Job: bind the end of a mesh drum, so that no cut wire is exposed and the mesh stays on its end wall.

The end wall has a round flange, 0.4 mm thick, with an outer radius of 69.2 mm. It is straight for 3.7 mm from its free edge; then it curves inward. Mesh 0.4 mm thick lies on the flange for 247° of the way round. Over the other 113°, at the door opening, the flange is bare. The door's end lies 5.7 mm back from the flange's free edge and must swing freely.

The joint passes 0.5 N m of drive torque and sees 220 °C, fat and hand washing. Fingers hold the drum here. Each drum has two ends, which makes 60,000 a year.

A U section hides the cut edge and grips from both sides. I take 0.4 mm 304, roll-formed as edging and coiled to a split ring. It goes on open, is rolled shut over the flange, and is then welded and electropolished.

The legs are 3.7 mm long, the whole straight part of the flange, and the ring is 4.5 mm deep. That leaves 2 mm to the door. The gap inside is 0.8 mm, for flange and mesh together, and the outside radius is 70 mm.

Across the door opening the mesh is missing, so the outer lip would stand 0.4 mm clear. There it closes 6° further: 3.7 x sin 6° = 0.39 mm, which brings it down to the flange. A 2° ramp at each end of this stretch avoids a sharp kink.

The ring's ends lap by 6 mm opposite the door. The lap adds 0.4 mm to the radius there, but needs no exact cut length.

The model, in CadQuery:

```python
"""Rim. A channel closed over the plate's flange and the edge of the mesh; z = 0 is its open side, and the opening lies toward -y."""

from math import cos, degrees, radians, sin
import cadquery as cq

DRUM_R = 70
RIM_W = 4.5
SKIN = 0.4  # stock of mesh, end wall and rim
MESH_R = DRUM_R - 1.5 * SKIN  # middle of the sheet
FLANGE_R = MESH_R - SKIN / 2
RIM_LEG, RIM_LAP = RIM_W - 2 * SKIN, 6  # its ends lap at the back
RIM_PINCH, RIM_RAMP = 6, 2  # degrees: across the opening the outer lip is closed onto the flange, with a ramp at each end
DOOR_HALF = 55.5
STRIP_W = 5  # folded strips bind the mesh of drum and door along the seam between them
STRIP_OFF = 2.5  # degrees from the door's seam to the middle of the strip on either side
TUCK = degrees((STRIP_W / 2 - 2 * SKIN) / MESH_R)  # the mesh runs so far past the middle of a strip
BODY_SPAN = 360 - 2 * (DOOR_HALF + STRIP_OFF - TUCK)


def rim_section(angle, pinch=0, layer=0):
    """The rim's section at that angle about z, from the back; layer 1 lies over layer 0."""
    inner = (1 + layer) * SKIN
    outer = inner + SKIN

    def on_bend(radius, turn):
        return (FLANGE_R + radius * cos(radians(turn)), RIM_LEG + radius * sin(radians(turn)))

    return (
        cq.Workplane("XZ")
        .transformed(rotate=(0, 90 + angle, 0))
        .moveTo(FLANGE_R - outer, 0)
        .lineTo(FLANGE_R - outer, RIM_LEG)
        .threePointArc(on_bend(outer, 90 - pinch / 2), on_bend(outer, -pinch))
        .polarLine(RIM_LEG, -90 - pinch)
        .polarLine(SKIN, 180 - pinch)
        .polarLine(RIM_LEG, 90 - pinch)
        .threePointArc(on_bend(inner, 90 - pinch / 2), (FLANGE_R - inner, RIM_LEG))
        .lineTo(FLANGE_R - inner, 0)
        .close()
    )


edge, lap = BODY_SPAN / 2, degrees(RIM_LAP / DRUM_R)
rim = rim_section(-edge).revolve(BODY_SPAN, (0, 0, 0), (0, 1, 0))
for side in (1, -1):
    ramp = cq.Solid.makeLoft(
        [rim_section(side * edge).val(), rim_section(side * (edge + RIM_RAMP), RIM_PINCH).val()]
    )
    rim = rim.union(cq.Workplane(obj=ramp))
rim = rim.union(
    rim_section(edge + RIM_RAMP, RIM_PINCH).revolve(360 - 2 * (edge + RIM_RAMP), (0, 0, 0), (0, 1, 0))
)
rim = rim.union(rim_section(-lap / 2, layer=1).revolve(lap, (0, 0, 0), (0, 1, 0)))

result = rim
```
